This is the middle shaft of a two-stage spur train in a robot's wrist. It carries one wheel and drives another. Positions run along its axis from the inner bearing's outward face.

- Bearings: two 10 × 19 × 5 mm ball bearings, from −5 to 0 and from 13.5 to 18.5 mm. Their inner rings are pressed on, and they seat against this part.
- Carried wheel: 43 teeth, module 1, from 7 to 13 mm. Bore 16.98 mm with a 5 mm keyway, shrunk on, for a 5 mm long key.
- Driven wheel: 37 teeth, module 1, 20°, from 0.5 to 6.5 mm, 30 mm from this axis. The centres are fixed, and the pair needs 0.07 mm of backlash.
- Torque: 2 N m rated, 4.2 N m peak, both ways, at up to 680 rpm.
- Greased for life; 2,000 a year.

At 30 mm centres the 37-tooth wheel needs a mate of 23 teeth. Its root is only 20.5 mm across, so a separate pinion on a 17 mm keyed shaft would have no wall left. I cut teeth and shaft from one piece.

The pinion turns faster than its wheel and each tooth works more often, so it gets the hard surface: 16MnCr5, turned, hobbed and case-hardened, with journals and wheel seat ground afterwards. At the peak the teeth carry 4.2 / 0.0115 = 365 N. They are thinned by 0.035 mm, half the backlash.

The teeth run from 0.5 to 7 mm, and their end face is the shoulder for the carried wheel. The seat is 17.01 mm, 0.03 over the wheel's bore, with a key seat 3 mm deep as a second hold. The journals are 10.01 mm for a light press. A 12.6 mm collar next to each journal touches only the bearing's inner ring.

CAD program (CadQuery, mm):

```python
"""Idler pinion, along Z. The inner bearing's outward face, from which the brief counts, lies at z = 58.5 (GEAR_FLOOR)."""

import math
import cadquery as cq

TIGHT = 0.01
FIXED_MESH = 0.035
# Gears: module, teeth, start, end, thinned (its share of the backlash)
IDLER_GEAR = (1, 43, 65.5, 71.5, FIXED_MESH)
IDLER_PINION = (1, 23, 59, 65.5, FIXED_MESH)
GEAR_FLOOR = 58.5
GEAR_FACE = 72
GEAR_BEARING = (10, 19, 5)
BEVEL_BEARING = (17, 30, 7)


def tip_d(gear):
    module, teeth = gear[:2]
    return module * (teeth + 2)


def tooth_gaps(gear):
    """What the hob takes from a blank: all that lies outside the 20 degree involute teeth."""
    m, n, start, end, thinned = gear
    angle = math.radians(20)
    base, root, tip = m * n / 2 * math.cos(angle), m * (n / 2 - 1.25), tip_d(gear) / 2 + 0.1

    def involute(a):
        return math.tan(a) - a

    def half(r):
        return (math.pi * m / 2 - thinned) / (m * n) + involute(angle) - involute(math.acos(min(base / r, 1)))

    def at(r, k, side):
        a = math.tau * k / n + side * half(r)
        return r * math.cos(a), r * math.sin(a)

    gaps = cq.Workplane("XY", origin=(0, 0, start)).circle(tip + 1).moveTo(*at(root, 0, -1))
    for k in range(n):
        gaps = (
            gaps.lineTo(*at(base, k, -1))
            .threePointArc(at(m * n / 2, k, -1), at(tip, k, -1))
            .lineTo(*at(tip, k, 1))
            .threePointArc(at(m * n / 2, k, 1), at(base, k, 1))
            .lineTo(*at(root, k, 1))
            .lineTo(*at(root, k + 1, -1))
        )
    return gaps.close().extrude(end - start)


JOURNAL = GEAR_BEARING[0] + TIGHT
COLLAR = 12.6
GEAR_SHAFT = BEVEL_BEARING[0]
GEAR_SEAT = GEAR_SHAFT + TIGHT
GEARS_IN = GEAR_FLOOR - GEAR_BEARING[2]
GEARS_OUT = GEAR_FACE + GEAR_BEARING[2]
IDLER_KEY = 65.7
IDLER_KEY_L = 5
KEY_WIDTH = 5  # DIN 6885
CHAMFER = 0.3

journal_r, collar_r, seat_r, tip_r = JOURNAL / 2, COLLAR / 2, GEAR_SEAT / 2, tip_d(IDLER_PINION) / 2
pinion_start, pinion_end = IDLER_PINION[2:4]
seat_end = IDLER_GEAR[3]

# A turned profile, counter-clockwise, with its square outer corners chamfered.
blank = (
    cq.Workplane("XZ")
    .polyline([
        (0, GEARS_IN),
        (journal_r - CHAMFER, GEARS_IN),
        (journal_r, GEARS_IN + CHAMFER),
        (journal_r, GEAR_FLOOR),
        (collar_r, GEAR_FLOOR),
        (collar_r, pinion_start),
        (tip_r - CHAMFER, pinion_start),
        (tip_r, pinion_start + CHAMFER),
        (tip_r, pinion_end - CHAMFER),
        (tip_r - CHAMFER, pinion_end),
        (seat_r, pinion_end),
        (seat_r, seat_end - CHAMFER),
        (seat_r - CHAMFER, seat_end),
        (collar_r, seat_end),
        (collar_r, GEAR_FACE),
        (journal_r, GEAR_FACE),
        (journal_r, GEARS_OUT - CHAMFER),
        (journal_r - CHAMFER, GEARS_OUT),
        (0, GEARS_OUT),
    ])
    .close()
    .revolve(360, (0, 0, 0), (0, 1, 0))
)

key_floor = GEAR_SHAFT / 2 - 0.6 * KEY_WIDTH
key_length = IDLER_KEY_L + 2.5
key_seat = (
    cq.Workplane("YZ", origin=(key_floor, 0, IDLER_KEY + key_length / 2))
    .slot2D(key_length, KEY_WIDTH, 90)
    .extrude(0.7 * KEY_WIDTH)
)

result = blank.cut(tooth_gaps(IDLER_PINION)).cut(key_seat)
```
